Air has to be let out of a pressurised chamber in a controlled way. A servo turns a disc in a round passage; design the housing round it.

Datum is the passage's axis, where it leaves a steel wall through a 40 hole. Four M5 studs stand on a 42 square and reach 60 from the wall; collars hold the housing 1.6 off, on a rubber gasket. A lock nut of 6.2 must fit on each.

The disc is 39.2 across, on a shaft of 7.95 that crosses the axis and turns in the housing. The servo sits on the right-hand side as the air goes, centred on the shaft, with two M4 screws 14 above and below it and 12 to either side along the air's way, diagonally: the upper one is nearer the outlet. At the outlet a 45 mm pipe plugs in and must be locked.

Pressure is 6 kPa at most, the air warm and damp. 30 a year.

At 6 kPa the air pushes on the disc with only 7 N, so strength doesn't matter here; the crossing bores do. A block milled from 56 mm square 6061 bar holds them all in true relation, and damp air doesn't rust it.

It is 50 long. With the 1.6 gap and the 6.2 nut that makes 57.8 of the studs' 60. The bore is 40, which leaves 0.4 round the disc, and the 8 mm shaft bore crosses it at mid-length.

At the outlet a seat of 45.2, 8 deep, takes the pipe, and an M4 set screw from above locks it. The stud holes keep 4 mm of metal to that seat.

The servo's two threads are blind, 9 deep. Their core holes stop almost 2 short of the bore, so no air leaks past the screws.

The model, in CadQuery:

```python
"""Valve body. The origin is the block's middle, on the passage's axis and 26.6 from the wall.

z points back to the wall, against the air, and y points down. The shaft lies along x, with the servo at -x.
"""

import cadquery as cq

PITCH = {3: 0.5, 4: 0.7, 5: 0.8, 6: 1, 8: 1.25, 10: 1.5, 12: 1.75}
CLEAR = {3: 3.4, 4: 4.5, 5: 5.5, 6: 6.6, 8: 9, 10: 11, 12: 13.5}
PORT_D = 40
PORT_SCREWS = 42
VALVE = 56
VALVE_L = 50
VALVE_SHAFT_D = 8
ACTUATOR_SCREWS = ((-14, -12), (14, 12))
EXHAUST_D = 45
EXHAUST_SEAT = 8


def tap(size, points, plane, depth):
    """A blind thread, and its core hole two pitches deeper."""
    core = round(size - PITCH[size], 1)
    thread = plane.pushPoints(points).circle(size / 2).extrude(depth)
    return thread.union(plane.pushPoints(points).circle(core / 2).extrude(depth + 2 * PITCH[size]))


body = (
    cq.Workplane("XY")
    .box(VALVE, VALVE, VALVE_L)
    .faces(">Z")
    .workplane()
    .hole(PORT_D)
    .faces(">Z")
    .workplane()
    .rect(PORT_SCREWS, PORT_SCREWS, forConstruction=True)
    .vertices()
    .hole(CLEAR[5])
    .faces("<Z")
    .workplane()
    .hole(EXHAUST_D + 0.2, EXHAUST_SEAT)
)
body = body.cut(cq.Workplane("YZ").circle(VALVE_SHAFT_D / 2).extrude(VALVE / 2, both=True))
body = body.cut(tap(4, ACTUATOR_SCREWS, cq.Workplane("YZ", origin=(-VALVE / 2, 0, 0)), 9))
body = body.cut(
    cq.Workplane("XZ").center(0, (EXHAUST_SEAT - VALVE_L) / 2).circle(4 / 2).extrude(VALVE / 2)
)

result = body
```
